Front shell of a 43 mm cat toy ball. It joins the light ring to the rear shell and centres the inner frame. Datum: ball centre, Z toward the ring.
- Outside: sphere of radius 20 under a stretched soft cover.
- Ring: spigot radius 12.5 down to z 13.8, with a key 2 mm wide and 0.6 proud at 0°; the ring seats at z 14.7, out to radius 13.6.
- Rear shell: meets at z 0; its lip, radius 18 to 18.9, rises to z 1.4. Four snap hooks at 0, 90, 180, 270°, 4 mm wide, rise to z 4; their barbs reach 19.6 mm from the axis, with undersides at z 2.2.
- Frame: disc of radius 17, z 4.4 to 5.4, hung from the ring; notches 1.2 mm wide, floor at radius 16.1, at 45, 135, 235, 305°.
- A weight sweeps radius 17 up to z 3.6.
- Falls of 0.75 m. The shell is closed for good.
- 300,000 a year; tool without side actions.

Both joints are permanent, so I choose ABS, which takes solvent cement, and mould it with the parting at the rim.

The wall is 1.2 mm and thickens to an inner radius of 18 mm at the rim. That leaves a rebate of radius 19, 1.5 mm deep, for the rear lip, and still clears the weight by 1 mm. At each hook the rebate runs on up to z 4.3 and meets a window cut from outside. The window's floor, at z 2.0, is the ledge that the barb catches, with 0.2 mm of play. Core and cavity shut off against each other there, so no side action is needed.

Four ribs carry 1 mm keys to radius 16.2 that centre the frame in its notches. Above the disc the ribs stop 0.4 mm short. If they touched, the frame's fixing to the ring would close on them too. They back the disc only in a fall.

The model, in CadQuery:

```python
"""Front half."""

import math
import cadquery as cq

DRAFT, SLIGHT_DRAFT, LEAD_IN = 1, 0.6, 0.3
CLEAR, CATCH_PLAY = 0.1, 0.2  # between mouldings that locate each other, and under a barb
ROOT, CORNER = 0.25, 0.5  # rounds at the roots of ribs, and inside walls
LIP_R = 13.6
SPIGOT_Z = 13.8
SPIGOT_KEY_WIDTH = 2
SPIGOT_KEY_PROUD = 0.6
SHELL_R, SHELL_WALL, NECK_R = 20, 1.2, 12.6
BAND_R, LAP_R, LAP_LENGTH = 18, 19, 1.5  # the wall thickens toward the lap joint
HOOK_COUNT = 4
HOOK_THICK = 0.95
CATCH_Z = 2.2
WINDOW_X, WINDOW_WIDTH, WINDOW_TOP, SHUT_OFF = 18.9, 4.6, 4.3, 1.5
CUT_OUT = 3
WINDOW_RUN = 8
SEAT_ANGLES, SEAT_R, SEAT_KEY_R, RIB = (45, 135, 235, 305), 15.2, 16.2, 1  # ribs that centre the frame
SEAT_GAP = 0.4  # keeps the frame's fixing to the ring from closing on the ribs, which back the disc only in a fall
DECK_Z = 5.4
FRAME_WALL = 1


def leg(radius, other):
    """The second coordinate of a point on a circle."""
    return math.sqrt(radius**2 - other**2)


def lean(height, angle=DRAFT):
    return height * math.tan(math.radians(angle))


def turned(body, angles):
    """Copies of a body, turned about the Z axis."""
    copies = [body.rotate((0, 0, 0), (0, 0, 1), angle).val() for angle in angles]
    return cq.Workplane(obj=cq.Compound.makeCompound(copies))


def flared(x, z, length, width, height, angle):
    """A block that runs outward from x, and widens upward on all four sides."""
    growth = 2 * lean(height, angle)
    return (
        cq.Workplane("XY", origin=(x + length / 2, 0, z))
        .rect(length, width)
        .workplane(offset=height)
        .rect(length + growth, width + growth)
        .loft()
    )


CAVITY_R = SHELL_R - SHELL_WALL
LIP_Z = leg(SHELL_R, LIP_R)
BAND_Z = leg(CAVITY_R, BAND_R - CLEAR)
HOOK_ANGLES = [360 / HOOK_COUNT * i for i in range(HOOK_COUNT)]


def catch_window():
    """A pocket down the front half's outside; its floor is the ledge that a hook catches on."""
    return flared(WINDOW_X, CATCH_Z - CATCH_PLAY, CUT_OUT, WINDOW_WIDTH, WINDOW_RUN, SHUT_OFF)


def neck_notch():
    """Takes the light ring's key."""
    return (
        cq.Workplane("XY", origin=(NECK_R, 0, SPIGOT_Z - CLEAR))
        .rect(2 * SPIGOT_KEY_PROUD, SPIGOT_KEY_WIDTH + 2 * CLEAR)
        .extrude(LIP_Z - SPIGOT_Z + 1)
    )


def at_root(edge):
    """Whether an edge runs where a rib meets the wall."""
    return all(
        point.Length > BAND_R
        and any(abs(math.degrees(math.atan2(point.y, point.x)) % 360 - angle) < 3 for angle in SEAT_ANGLES)
        for point in edge.positions([0, 0.5, 1])
    )


neck, band, seat_z = (NECK_R, leg(CAVITY_R, NECK_R)), (BAND_R - CLEAR, BAND_Z), DECK_Z + SEAT_GAP

# Ribs that back the frame, each with a key for one of its notches
key = (
    cq.Workplane("XY")
    .box(SHELL_R - SEAT_KEY_R, RIB, FRAME_WALL + SEAT_GAP, centered=(False, True, False))
    .translate((SEAT_KEY_R, 0, DECK_Z - FRAME_WALL))
)
rib = flared(SEAT_R, seat_z, SHELL_R - SEAT_R, RIB, LIP_Z - seat_z, SLIGHT_DRAFT).union(key)
seats = turned(rib, SEAT_ANGLES).intersect(cq.Workplane("XY").sphere(SHELL_R - SHELL_WALL / 2))

outline = (
    cq.Workplane("XY")
    .moveTo(LIP_R, LIP_Z)
    .threePointArc((leg(SHELL_R, LIP_Z / 2), LIP_Z / 2), (SHELL_R, 0))
    .lineTo(LAP_R + LEAD_IN, 0)
    .lineTo(LAP_R + lean(LAP_LENGTH), LEAD_IN)
    .lineTo(LAP_R, LAP_LENGTH)
    .lineTo(BAND_R, LAP_LENGTH)
    .lineTo(*band)
    .threePointArc((leg(CAVITY_R, LIP_Z / 2), LIP_Z / 2), neck)
    .lineTo(NECK_R, LIP_Z - LEAD_IN)
    .lineTo(NECK_R + LEAD_IN, LIP_Z)
    .close()
)
section = (
    cq.Sketch()
    .face(outline.val())
    .vertices(cq.selectors.NearestToPointSelector((LAP_R, LAP_LENGTH, 0)))
    .fillet(ROOT)
    .reset()
    .vertices(cq.selectors.NearestToPointSelector((*band, 0)))
    .fillet(4 * CORNER)
    .reset()
)
half = (
    cq.Workplane("XZ")
    .placeSketch(section)
    .revolve(360, (0, 0, 0), (0, 1, 0))
    .rotate((0, 0, 0), (0, 0, 1), 90 / HOOK_COUNT)
    .union(seats)
)
half = half.edges().filter(at_root).fillet(ROOT)

# The rebate runs on upward for each hook, and meets its window
rebate_x, rebate_y = LAP_R - 2 * HOOK_THICK, WINDOW_WIDTH / 2 - CLEAR
rebate = (
    cq.Workplane("XY", origin=(0, 0, LAP_LENGTH - 2 * ROOT))
    .moveTo(rebate_x, -rebate_y)
    .lineTo(leg(LAP_R, rebate_y), -rebate_y)
    .threePointArc((LAP_R, 0), (leg(LAP_R, rebate_y), rebate_y))
    .lineTo(rebate_x, rebate_y)
    .close()
    .extrude(WINDOW_TOP - LAP_LENGTH + 2 * ROOT)
)
half = (
    half.cut(turned(rebate, HOOK_ANGLES))
    .cut(turned(catch_window(), HOOK_ANGLES))
    .cut(neck_notch())
)

result = half
```
